- Turns a robot's forearm through 90° from the elbow joint's output.
- Datum: centre of the joint's output face, z into the joint.
- Joint side: housing 114 mm across, its output with an 89.9 mm spigot 2.5 mm long; twelve M4 screws on a 102 mm circle from 15° in 30° steps, reaching 9 mm past the face; 3 mm dowel at 0°. A zero notch in this part's outer edge, 1.5 mm wide and 3 mm long at 0°, is read against the housing's.
- Forearm side: a tube along +x, starting at x 72.15, z −65. It is 90 mm outside and bored 86.5 mm for 25.35 mm. Two 4 mm cross holes lie at x 89, 30° either side of +z. The joint with it is permanent.
- Wiring passes through and is held at the tube's end by a grommet for a 50 mm hole.
- Peak moment 204 Nm. Splashes outside.
- Make 1,000 a year, as light as practical.

The wiring needs a hollow quarter turn that eases from 114 to 90 mm. That can't be turned, and milling it from solid would be slow, so it is a gravity die casting in A356 on a sand core. Walls are 4 mm.

At the joint the wall thickens into a rim 17 mm deep with an 87 mm opening. That gives the M4 threads their depth and full metal round them.

The other end is a spigot 25 mm long and 86.3 mm across, which leaves 0.1 mm a side for epoxy in the tube. Bending of 204 Nm spread over π × 43.2² × 25 mm³ puts about 1.4 MPa of shear in the bond. Two 4 mm pins through the tube's holes set the angle and back up the glue. In the spigot's own section the stress is about 10 MPa.

A 6 mm web at its root holds the grommet in a 50 mm hole.

The model, in CadQuery:

```python
"""Elbow bend."""

import math
import cadquery as cq

EDGE = 0.4  # lead-in on pilots and seats, and break of outer edges
SEAM_EDGE = 0.3  # break of the machined edges at a seam
STOCK = 1.5  # that a core leaves on a machined face
PRINT = 20  # by which a core stands out of its casting
SPIGOT = 2.5  # length of a pilot; its recess is 0.5 deeper
BOLTS = [15 + 30 * k for k in range(12)]  # angles of every flange's screws; its dowel is at 0
PITCH = 0.7  # M4
DOWEL, DOWEL_DEPTH = 3, 5
MARK = 1.5
MARK_LENGTH = 3


def screw_length(grip, size):
    """The shortest stock screw that goes 1.5 diameters into its thread."""
    return next(n for n in (5, 6, 8, 10, 12, 16, 20, 25, 30, 35, 40, 45) if n >= grip + 1.5 * size)


ELBOW_D = 114  # barrel and branch
ELBOW_BOLT = 4  # on both sides of the reducer
ELBOW_PILOT = 90  # of the output flange in its link
ELBOW_FLANGE = 4  # thickness of the output flange
GEAR_CIRCLE, GEAR_HEIGHT = 102, 22  # strain wave unit: bolt circle and height of its outer ring
BEND_DROP, BEND_REACH = 65, 72
BEND_WALL, BEND_MOUTH, BEND_RIM = 4, 87, 17  # the rim round the mouth holds the elbow's threads
BEND_WEB, BEND_SPIGOT_BORE = 6, 78  # the wall that holds the grommet, and the core of the spigot that the forearm is bonded on
FORE_D = 90
FORE_SEAT = 86.5
FORE_LAP = 25
FORE_THROAT = 50
FORE_PIN, FORE_PIN_AT, FORE_PINS = 4, 17, [240, 300]  # cross pins clock the bend in the tube and back up the epoxy; flush and painted over
BOND_LINE = 0.1  # of the epoxy in the forearm's laps

BEND_END = cq.Plane(origin=(BEND_REACH, 0, -BEND_DROP), xDir=(0, 1, 0), normal=(1, 0, 0))
LAP_D = FORE_SEAT - 2 * BOND_LINE


def turned(corners):
    """A closed outline of (r, z), revolved about z."""
    return cq.Workplane("XZ").polyline(corners).close().revolve(360, (0, 0, 0), (0, 1, 0))


def break_rim(d):
    """The tool that breaks the outer edge of a round end face."""
    return turned([(d / 2 - SEAM_EDGE - 1, 1), (d / 2 + 1, 1), (d / 2 + 1, -SEAM_EDGE - 1)])


def tap(size, thread):
    """The tool for a blind tapped hole."""
    core, depth = (size - PITCH) / 2, thread + 3 * PITCH
    return turned([(0, 0), (size / 2, 0), (size / 2, -thread), (core, -thread), (core, -depth), (0, -depth - 0.36 * core)])


def ream(d, depth):
    """The tool for a blind H7 dowel hole."""
    core = d / 2 - 0.1
    return turned([(0, 0), (d / 2, 0), (d / 2, -depth), (core, -depth), (core, -depth - 1), (0, -depth - 1 - 0.36 * core)])


def link_thread():
    """Depth of the threads in the link that the reducer is screwed to."""
    z_ring = ELBOW_FLANGE + GEAR_HEIGHT
    return screw_length(z_ring, ELBOW_BOLT) - z_ring + 1.5


def bend_body(first, last):
    """A quarter turn from the elbow joint's seam to the forearm, through round sections that ease from one diameter to the other."""
    sections = []
    for k in range(9):
        turn, share = math.radians(90 * k / 8), k / 8
        centre = (BEND_REACH * (1 - math.cos(turn)), 0, -BEND_DROP * math.sin(turn))
        plane = cq.Plane(origin=centre, xDir=(0, 1, 0), normal=(math.sin(turn), 0, -math.cos(turn)))
        place = cq.Location(plane) * cq.Location((0, 0, 0), (0, 0, 1), 80)
        radius = (first + (last - first) * share ** 2 * (3 - 2 * share)) / 2
        sections.append(cq.Wire.makeCircle(radius, cq.Vector(0, 0, 0), cq.Vector(0, 0, 1)).moved(place))
    return cq.Workplane(obj=cq.Solid.makeLoft(sections))


def bend_core():
    """It leaves a flange at the elbow, and a web at the root of the spigot"""
    size = 300
    room = (
        cq.Workplane("XY")
        .box(size, size, size, centered=(False, True, False))
        .translate((BEND_REACH - BEND_WEB - size, 0, -BEND_RIM - size))
    )
    mouth = cq.Workplane("XY", origin=(0, 0, -BEND_RIM - 1)).circle(BEND_MOUTH / 2).extrude(BEND_RIM + 1 + PRINT)
    throat = (
        cq.Workplane(BEND_END)
        .workplane(offset=-BEND_WEB - 1)
        .circle(FORE_THROAT / 2 - STOCK)
        .extrude(BEND_WEB + 2)
    )
    spigot = (
        cq.Workplane(BEND_END)
        .circle(BEND_SPIGOT_BORE / 2)
        .extrude(FORE_LAP + PRINT)
        .faces("<X")
        .chamfer(2)
    )
    return (
        bend_body(ELBOW_D - 2 * BEND_WALL, FORE_D - 2 * BEND_WALL)
        .intersect(room)
        .faces("%PLANE")
        .edges()
        .fillet(2)
        .union(mouth)
        .union(spigot.union(throat))
    )


def make_elbow_bend():
    """The forearm is bonded and pinned on its spigot: the two are one link."""
    spigot = cq.Workplane(BEND_END).circle(LAP_D / 2).extrude(FORE_LAP).faces(">X").chamfer(EDGE)
    bend = (
        bend_body(ELBOW_D, FORE_D)
        .cut(cq.Workplane(obj=break_rim(FORE_D).val().moved(BEND_END.location)))
        .union(spigot)
        .cut(bend_core())
    )

    # What a link offers the next one: an H7 pilot, twelve threads and a dowel hole
    pilot = turned([
        (0, 0), (ELBOW_PILOT / 2 + EDGE, 0), (ELBOW_PILOT / 2, -EDGE),
        (ELBOW_PILOT / 2, -SPIGOT - 0.5), (0, -SPIGOT - 0.5),
    ])
    thread = tap(ELBOW_BOLT, link_thread()).val()
    threads = (
        cq.Workplane("XY")
        .polarArray(GEAR_CIRCLE / 2, BOLTS[0], 360, len(BOLTS))
        .eachpoint(lambda place: thread.moved(place), True)
    )
    dowel = ream(DOWEL, DOWEL_DEPTH).translate((GEAR_CIRCLE / 2, 0, 0))
    bend = bend.cut(pilot).cut(threads).cut(dowel).cut(break_rim(ELBOW_D))

    bend = bend.cut(cq.Workplane(BEND_END).circle(FORE_THROAT / 2).extrude(-BEND_WEB))
    for angle in FORE_PINS:
        # the pins' angles count from the spigot's -y
        y, z = -math.cos(math.radians(angle)), -math.sin(math.radians(angle))
        face = cq.Plane(
            origin=(BEND_REACH + FORE_PIN_AT, FORE_SEAT / 2 * y, -BEND_DROP + FORE_SEAT / 2 * z),
            xDir=(1, 0, 0),
            normal=(0, y, z),
        )
        bend = bend.cut(cq.Workplane(face).circle(FORE_PIN / 2).extrude(-6))
    return bend.cut(cq.Workplane("XY").moveTo(ELBOW_D / 2, 0).circle(MARK / 2).extrude(-MARK_LENGTH))


result = make_elbow_bend()
```
